Under a robot cabinet's 2 mm roof skin, this part supports the stand of a touch screen, on which a person may lean with 100 N some 100 mm above the roof. From the cabinet's middle, with the front negative, the stand's four 4.2 mm screws come up from below at (±52, -163) and (±30, -75), and its lead passes through a 16 mm hole at (0, -112). The skin's underside lies 18 mm above the top edges of two thin locker walls, which run from front to rear at ±22 mm; the place is dry and hidden, and 200 parts a year are wanted.

On its own, the 2 mm skin would dish each time someone pressed the screen. The locker walls 18 mm below are stiff on edge, so the brace bridges that gap and leads the load into them.

It is a channel folded from 2 mm 5052 sheet, 200 mm long and 123 mm wide. Its top lies flat against the skin and doubles it under the stand. Its two legs are 18 mm high and cross both locker walls, which gives four points of support.

The legs stand 13 mm before the front screws and 22 mm behind the rear ones, so all four screws lie between them. The screws pass through 4.5 mm holes in brace and skin into the stand, so they hold the brace too. The lead's 16 mm hole lines up with the skin's, and one grommet can line both.

CAD program (build123d, mm):

```python
"""Roof brace. x and y count from the cabinet's middle, with the front toward -y; z counts from the floor under the robot, and the roof's top lies at 1180."""

from build123d import *

SUB = Mode.SUBTRACT
DOWN = (0, 0, -1)
AFT = (1, 0, 0)
CLEAR = {3: 3.4, 4: 4.5, 5: 5.5, 6: 6.6, 8: 9}  # ISO 273 clearance holes
CAB_Z1 = 1180
SKIN_T = 2
WALL_Z1 = 1160
BRACE_L, BRACE_Y, SCREEN_WAY, SCREEN_WAY_D = 200, (-176, -53), (0, -112), 16
NECK_BOSSES = [(-52, -163), (52, -163), (-30, -75), (30, -75)]


def rods(d, starts, way, length, mode=Mode.ADD):
    with Locations(*[Location(Plane(p, z_dir=way)) for p in starts]):
        Cylinder(d / 2, length, align=(Align.CENTER, Align.CENTER, Align.MIN), mode=mode)


def holes(d, starts, way, depth):
    rods(d, starts, way, depth, SUB)


def outline(*corners):
    """A polygon; a third number rounds that corner."""
    with BuildSketch() as sketch:
        points = [c[:2] for c in corners]
        turning = sum(a[0] * b[1] - a[1] * b[0] for a, b in zip(points, points[1:] + points[:1]))
        Polygon(*(points if turning > 0 else points[::-1]), align=None)
        for c in corners:
            if len(c) > 2 and c[2] > 0:
                fillet(sketch.vertices().sort_by_distance((c[0], c[1], 0))[0], c[2])
    return sketch.sketch


def bent(t, r, *face):
    """The section of bent sheet: one face runs through the points, the metal lies on its left, r is the inside radius."""
    points = [Vector(*p) for p in face]
    ways = [(b - a).normalized() for a, b in zip(points, points[1:])]
    lefts = [Vector(-w.Y, w.X) for w in ways]
    near, far = [face[0]], [tuple(points[0] + lefts[0] * t)[:2]]
    for p, a, b in zip(points[1:], lefts, lefts[1:]):
        outside = a.cross(b).Z > 0
        near.append((p.X, p.Y, r + t * outside))
        far.append((*tuple(p + (a + b) * t / (1 + a.dot(b)))[:2], r + t * (not outside)))
    return outline(*near, face[-1], tuple(points[-1] + lefts[-1] * t)[:2], *far[::-1])


def along_x(section, x0, x1, mode=Mode.ADD):
    """Extrudes a section drawn in y and z."""
    extrude(Plane.YZ.offset(x0) * section, x1 - x0, dir=AFT, mode=mode)


top = CAB_Z1 - SKIN_T
with BuildPart() as brace:
    along_x(bent(SKIN_T, SKIN_T, (BRACE_Y[1], WALL_Z1), (BRACE_Y[1], top), (BRACE_Y[0], top), (BRACE_Y[0], WALL_Z1)), -BRACE_L / 2, BRACE_L / 2)
    for d, places in ((CLEAR[4], NECK_BOSSES), (SCREEN_WAY_D, [SCREEN_WAY])):
        holes(d, [(x, y, top) for x, y in places], DOWN, SKIN_T)

result = brace.part
```
